We need the sliding rod for the rear struts of a toy car. Measure from the lower pivot, upward along the strut, in mm.

The rod is fixed for good in a plastic foot: a blind hole of 1.97 dia, from 6.5 to 14. It slides through a guide bore of 2.2 in the strut's tube. Fully extended, the guide's upper end is at 32. Above it the tube opens into a chamber 4 dia and 11 long, closed at the top. The strut needs 10 of travel, and the rod itself must end that travel both ways.

A spring pushes foot and tube apart with 5.2 N all the time the car stands, so the rod is always being pulled out of the foot. Between foot and tube it is exposed to dust and damp hands. Each car has two, so 200,000 a year.

The constant pull, up to 5.2 N, is what matters: plastic relaxes, and a smooth press fit with 0.03 mm of interference would let go in time. So the tip is knurled and bites into the foot's hole. A diamond knurl 3 mm long is rolled on just above the tip's chamfer, 2.1 mm across its crests: 0.13 mm more than the foot's hole, yet small enough to pass the 2.2 mm guide on its way in. Even if only half of its 20 mm² bites, the plastic bears just 0.5 N/mm². The program draws the knurl as a plain band across its crests.

The other end needs a stop. A head 3.6 mm across and 1 mm high rests on the guide's end when the strut is open. In an 11 mm chamber that leaves exactly 10 mm before it meets the top.

The shank is 2 mm, with 0.1 mm of play all round in the guide, and 25.5 mm long under the head: from the hole's floor at 6.5 to the guide's end at 32. Cold heading forms the head from wire with no waste, in low-carbon steel C10C. That steel rusts, so it is nickel plated. A 0.3 mm chamfer starts the tip in its hole.

CAD program (build123d, mm):

```python
"""Strut rod. z runs up the strut from the underside of the head, which lies 32 above the lower pivot when the strut is open. The tip's diamond knurl is drawn as a plain band across its crests."""

import math
from build123d import *

LEAD_IN = 0.3
Z = Vector(0, 0, 1)
STRUT_OPEN = {"rear": 50, "front": 56}
GUIDE_TOP = 18
ROD_TIP = 6.5
ROD_D = 2
ROD_HEAD_D = 3.6
ROD_HEAD_H = 1
KNURL_D, KNURL_L = 2.1, 3  # rolled diamond knurl: across its crests, and its length


def outline(points, inset=0.0):
    """A face on XY through corners (x, y) or (x, y, radius), drawn in by inset."""
    if sum(a[0] * b[1] - a[1] * b[0] for a, b in zip(points, [*points[1:], points[0]])) < 0:
        points = points[::-1]
    corners = []
    for before, here, after in zip([points[-1], *points], points, [*points[1:], points[0]]):
        into, onward = (Vector(*here[:2]) - Vector(*before[:2])).normalized(), (Vector(*after[:2]) - Vector(*here[:2])).normalized()
        place = Vector(*here[:2]) + Z.cross(into + onward) * (inset / (1 + into.dot(onward)))
        radius = max(here[2] - math.copysign(1, into.cross(onward).Z) * inset, 0.3) if len(here) > 2 else 0
        corners.append((place, into, onward, radius))
    runs = []
    for place, into, onward, radius in corners:
        reach = radius * math.tan(math.radians(into.get_angle(onward)) / 2)
        runs.append((place - into * reach, place + onward * reach, into))
    edges = []
    for (start, end, into), (following, _, _) in zip(runs, [*runs[1:], runs[0]]):
        if (end - start).length > 1e-6:
            edges.append(Edge.make_tangent_arc(start, into, end))
        edges.append(Edge.make_line(end, following))
    return Face(Wire(edges))


def frame(at, axis):
    return Plane(Vector(at), z_dir=Vector(axis)).location


def turned(points, at=(0, 0, 0), axis=Z):
    """An outline (radius, height), revolved about an axis."""
    return Solid.revolve(Plane.XZ * outline(points), 360, Axis.Z).moved(frame(at, axis))


ROD_L = {end: length - ROD_TIP - GUIDE_TOP for end, length in STRUT_OPEN.items()}  # under its head
end = "rear"

with BuildPart() as rod:
    add(turned([(0, ROD_HEAD_H), (ROD_HEAD_D / 2, ROD_HEAD_H, 0.3), (ROD_HEAD_D / 2, 0), (ROD_D / 2, 0), (ROD_D / 2, LEAD_IN + KNURL_L - ROD_L[end]), (KNURL_D / 2, LEAD_IN + KNURL_L - ROD_L[end]), (KNURL_D / 2, LEAD_IN - ROD_L[end]), (ROD_D / 2, LEAD_IN - ROD_L[end]), (ROD_D / 2 - LEAD_IN, -ROD_L[end]), (0, -ROD_L[end])]))

result = rod.part
```
